This joint connects a drone's leg to the middle of its ground skid. The leg is an aluminium tube of 25 mm outside and 23 mm inside diameter. It stands square on the skid, a 20 mm tube, and ends 13 mm above the skid's axis. A hard landing sends up to 2.7 kN down the leg and 0.7 kN across it, square to the skid, the load at which the leg itself bends. The skid must not turn or slide when the drone touches down moving forward, and the leg must not pull out when it is lifted. Wet grass, mud and sunlight are normal. The part should stay within 45 mm across the skid, so that it does not catch on vegetation. Crews replace bent legs, and 100 joints are needed a year.

Two crossing sockets with clamping ears would need a mould with several cores, too much for 100 a year. I print it in PA12, which is tough and takes up little water.

The skid passes through a 62 mm long sleeve, 26 mm outside. The leg enters a 32 mm socket to a depth of 29 mm and stands on its floor. There 2.7 kN on the tube's 75 mm² end is 36 MPa, close to what PA12 bears, so the pinched socket has to share the load, and it takes the 0.7 kN across the leg as well. A drop test must confirm it.

A 1.5 mm slit runs from the top down to the skid, and two M3 screws through 12 mm thick ears pinch the leg. Clamping alone could creep loose, so a 4 mm spring pin also crosses the leg. The skid is bonded in after the leg is clamped, and has a pin of its own against turning. Both bores have 0.4 mm of play for the printed surface. The outside stays rounded, and nothing is wider than 32 mm across the skid.

The model, in CadQuery:

```python
"""Skid tee. Slit down to the skid, so that two screws pinch the leg. The skid is bonded in after that, and pinned."""

import cadquery as cq

CLEAR = {3: 3.4, 4: 4.5}  # clearance holes
PRINT_PLAY = 0.4
LEG_D = 25
SKID_D = 20
TEE_L, TEE_D, TEE_H, TEE_SOCKET_D, TEE_SLIT, TEE_EAR_W, TEE_SCREW = 62, 26, 42, 32, 1.5, 12, (20.5, 23)
TEE_PIN_D, TEE_PIN_Z = 4, 31  # flush spring pins hold the tee on its leg, and the bonded skid in its tee

x, z = TEE_SCREW
tee = cq.Workplane("YZ", origin=(-TEE_L / 2, 0, 0)).circle(TEE_D / 2).extrude(TEE_L).edges("%CIRCLE").chamfer(1)
neck = (
    cq.Workplane("XY", origin=(0, 0, 4))
    .ellipse(TEE_SOCKET_D / 2, TEE_D / 2 - 1.5)
    .workplane(offset=TEE_D / 2 - 2 - 4)
    .circle(TEE_SOCKET_D / 2)
    .loft()
)
socket = cq.Workplane("XY", origin=(0, 0, TEE_D / 2 - 2)).circle(TEE_SOCKET_D / 2).extrude(TEE_H - TEE_D / 2 + 2)
ears = (
    cq.Workplane("XZ", origin=(0, TEE_EAR_W / 2, 0))
    .polyline([(-x - 7, 5), (x + 7, 5), (x + 5, z + 3), (x - 8, TEE_H - 4), (8 - x, TEE_H - 4), (-x - 5, z + 3)])
    .close()
    .extrude(TEE_EAR_W)
    .edges("|Y")
    .filter(lambda e: abs(e.Center().z - (z + 3)) < 0.01)
    .fillet(5)
)
tee = tee.union(neck).union(socket).union(ears)

skid = cq.Workplane("YZ", origin=(-TEE_L / 2, 0, 0)).circle((SKID_D + PRINT_PLAY) / 2).extrude(TEE_L)
seat = (LEG_D + PRINT_PLAY) / 2
leg = (
    cq.Workplane("XZ")
    .polyline([(0, TEE_D / 2), (seat, TEE_D / 2), (seat, TEE_H - 0.8), (seat + 0.8, TEE_H), (0, TEE_H)])
    .close()
    .revolve(360, (0, 0), (0, 1))
)
slit = cq.Workplane("XY").box(TEE_L, TEE_SLIT, TEE_H, centered=(True, True, False))
screws = (
    cq.Workplane("XZ", origin=(0, TEE_D / 2, 0))
    .pushPoints([(x, z), (-x, z)])
    .circle(CLEAR[3] / 2)
    .extrude(TEE_D)
)
pins = (
    cq.Workplane("XZ", origin=(0, TEE_SOCKET_D / 2 + 1, 0))
    .pushPoints([(0, TEE_PIN_Z), (0, 0)])
    .circle((TEE_PIN_D + PRINT_PLAY) / 2)
    .extrude(TEE_SOCKET_D + 2)
)

result = tee.cut(skid).cut(leg).cut(slit).cut(screws).cut(pins)
```
